Two 6201 ball bearings with snap rings carry a countershaft in one block. A part on the shaft sets the distance between their inner rings.
- Shaft journal 12.005 mm; bearings 12 x 32 x 10; inner rings 18.4 across, with 0.6 mm chamfers at the bore.
- The snap rings lie outside two block shoulders that are 23.8 apart. Each ring seats 2.92 to 3.18 from its bearing's outer face.
- The shaft hangs on the upper ring. The lower ring must stay free, by less than 1 mm, so that clamping never loads the balls.
- An M4 end screw clamps the stack with about 5 kN.
- It turns with the shaft and must not touch the outer rings.
- 1,000 a year.

Length is the size that counts. At 10.5 mm the bearings' outer faces stand 30.5 apart. Less the two ring seats and the 23.8 between the shoulders, that leaves the lower ring 0.34 to 0.86 mm free, before the bearings' own width tolerance.

The sleeve is 16 mm outside, so it bears on the inner rings alone, which reach to 18.4. Its bore of 12.2 slides over the journal with 0.1 mm all round.

The edges are broken by 0.2, and the rings' own chamfers end at 13.2 mm, which leaves 54 mm² of contact. Under 5 kN it carries about 92 MPa, easy for steel.

Free-cutting 11SMnPb30 suits a plain ring that is turned and drilled from bar, then faced to length. It is blackened against rust.

CAD program (OpenSCAD, mm):

```openscad
// Bearing spacer.

$fn = 96;

bearing_bore = 12;
bearing_w = 10;
bearing_low = 0.5;
bearing_high = 31;
spacer_d = 16;
spacer_l = bearing_high - bearing_low - 2 * bearing_w;
spacer_bore = bearing_bore + 0.2;
edge = 0.2;

// A tube with all four edges chamfered.
module sleeve(bore, d, length, edge = 0.3) {
    rotate_extrude()
        polygon([
            [bore / 2, edge],
            [bore / 2 + edge, 0],
            [d / 2 - edge, 0],
            [d / 2, edge],
            [d / 2, length - edge],
            [d / 2 - edge, length],
            [bore / 2 + edge, length],
            [bore / 2, length - edge]
        ]);
}

sleeve(spacer_bore, spacer_d, spacer_l, edge);
```
